Design a white dummy radiator panel for the flank of a one-third scale satellite; four are needed a year. It lies on a conical aluminium skin, 1 mm thick, whose outside radius falls from 376.5 mm at the panel's rear edge to 349.4 mm at its front edge, 272 mm further on. It covers 54° of arc and should stand 10 to 15 mm proud, with rounded corners. Five fine grooves run across it, 53, 97, 151, 205 and 247 mm from the rear edge. No fastener may show: 2.9 mm tapping screws come from inside through 3.2 mm holes in the skin, at ±20°, 5 mm from each end. They reach 9.5 mm past the skin's inner face. The panel carries only itself, is fitted at about 20 °C and sees 10 to 30 °C.

A conical back, blind screw seats and a grooved face would take several pieces in sheet metal. For four a year I print the panel in one piece in PA12, then fill, sand and paint it.

It stands 12 mm over the skin and is hollow behind, with a 2.2 mm face. The grooves are 3 mm wide and 1 mm deep, so 1.2 mm remains under them. At each end a rail 10 mm wide keeps its full height and takes the screws. The 2.3 mm pilot holes stop about 2.5 mm short of the outer face, so nothing shows. The back clears the skin by 0.1 mm, and the corners are rounded to 8 mm.

Nylon grows more than aluminium. From the middle to a screw is about 182 mm, and 10 K moves it by some 0.14 mm, which the 0.15 mm of play round a screw covers only if the screw sits in the middle of its hole. The holes are therefore drilled in a jig, and the fit is to be tested at both temperatures.

CAD program (build123d, mm):

```python
"""Ribbed panel. Z runs along the cone's axis toward the front, from the panel's rear edge; X points out through the panel's middle.
The stations below count from another zero: the rear edge is at 325."""

import math
from build123d import *

SKIN = 1
SEAT_GAP = 0.1
SCREW_SEAT = 0.05                             # a flat screw head bears on its edge in a hollow wall
BAY_CONE = ((380, 280), (342.7, 654))
RIBBED_HALF, RIBBED_S, RIBBED_LIFT, RIBBED_RAIL = 27, (325, 597), 12, 10
PANEL_CORNER_R = 8                            # of the panel's four corners
RIBBED_GROOVES = (378, 422, 476, 530, 572)
RIBBED_SCREWS = tuple((a, s) for a in (-20, 20) for s in (RIBBED_S[0] + RIBBED_RAIL / 2, RIBBED_S[1] - RIBBED_RAIL / 2))
PILOT_D = 2.3
PILOT_DEPTH = 9.5


def cos(a):
    return math.cos(math.radians(a))


FLIP = Rot(180, 0, 0)


def at(s, angle=0, r=0):
    return Rot(0, 0, angle) * Pos(r, 0, s)


def radial(s, angle, r, lean=0):
    """A place whose z points outward."""
    return at(s, angle, r) * Rot(0, 90 - lean, 0)


def lean(cone):
    (r0, s0), (r1, s1) = cone
    return math.degrees(math.atan2(r0 - r1, s1 - s0))


def over(cone, s, lift=0):
    """The radius that lies so far over the skin of a cone."""
    (r0, s0), (r1, s1) = cone
    return r0 + (r1 - r0) * (s - s0) / (s1 - s0) + (SKIN + lift) / cos(lean(cone))


def from_inside(cone, spots, angles=(0,), origin=0):
    """Screws that go out through the skin at (angle, station), into a fitting at each of the angles."""
    return [radial(s - origin, turn + a, over(cone, s), lean(cone)) * Pos(0, 0, -SKIN - SCREW_SEAT) * FLIP for turn in angles for a, s in spots]


CUT = Mode.SUBTRACT
STANDING = (Align.CENTER, Align.CENTER, Align.MIN)


def drawn(plane, points, grow=0):
    """A closed outline as a sketch."""
    if sum(a[0] * b[1] - a[1] * b[0] for a, b in zip(points, [*points[1:], points[0]])) < 0:
        points = points[::-1]
    with BuildSketch(plane) as sketch:
        Polygon(*points, align=None)
        if grow:
            offset(amount=grow, kind=Kind.INTERSECTION)
    return sketch.sketch


def turned(points, half=180, mode=Mode.ADD, middle=0):
    """Revolves an outline of (radius, z) about Z, so far to each side of an angle."""
    revolve(drawn(Plane.XZ, points).rotate(Axis.Z, middle - half), Axis.Z, 2 * half, mode=mode)


def pegs(places, d, z0, z1, mode=Mode.ADD):
    with Locations(*[place * Pos(0, 0, z0) for place in places]):
        Cylinder(d / 2, z1 - z0, align=STANDING, mode=mode)


def holes(places, d, depth, own=Location(), above=1):
    """Holes down the z of each place; own is where the piece stands among these places."""
    pegs([own.inverse() * place for place in places], d, -depth, above, CUT)


def strip(cone, stations, lifts, origin):
    """The outline between two stations and two heights over a cone."""
    (s0, s1), (low, high) = stations, lifts
    return [(over(cone, s, lift), s - origin) for s, lift in ((s0, low), (s0, high), (s1, high), (s1, low))]


s0, s1 = RIBBED_S
with BuildPart() as panel:
    turned(strip(BAY_CONE, RIBBED_S, (SEAT_GAP, RIBBED_LIFT), s0), RIBBED_HALF)
    fillet(panel.edges().sort_by(SortBy.LENGTH)[:4], PANEL_CORNER_R)
    turned(strip(BAY_CONE, (s0 + RIBBED_RAIL, s1 - RIBBED_RAIL), (-1, RIBBED_LIFT - 2.2), s0), RIBBED_HALF - 0.4, CUT)
    for s in RIBBED_GROOVES:
        turned(strip(BAY_CONE, (s - 1.5, s + 1.5), (RIBBED_LIFT - 1, RIBBED_LIFT + 1), s0), RIBBED_HALF + 1, CUT)
    holes(from_inside(BAY_CONE, RIBBED_SCREWS, origin=s0), PILOT_D, PILOT_DEPTH + 1)

result = panel.part
```
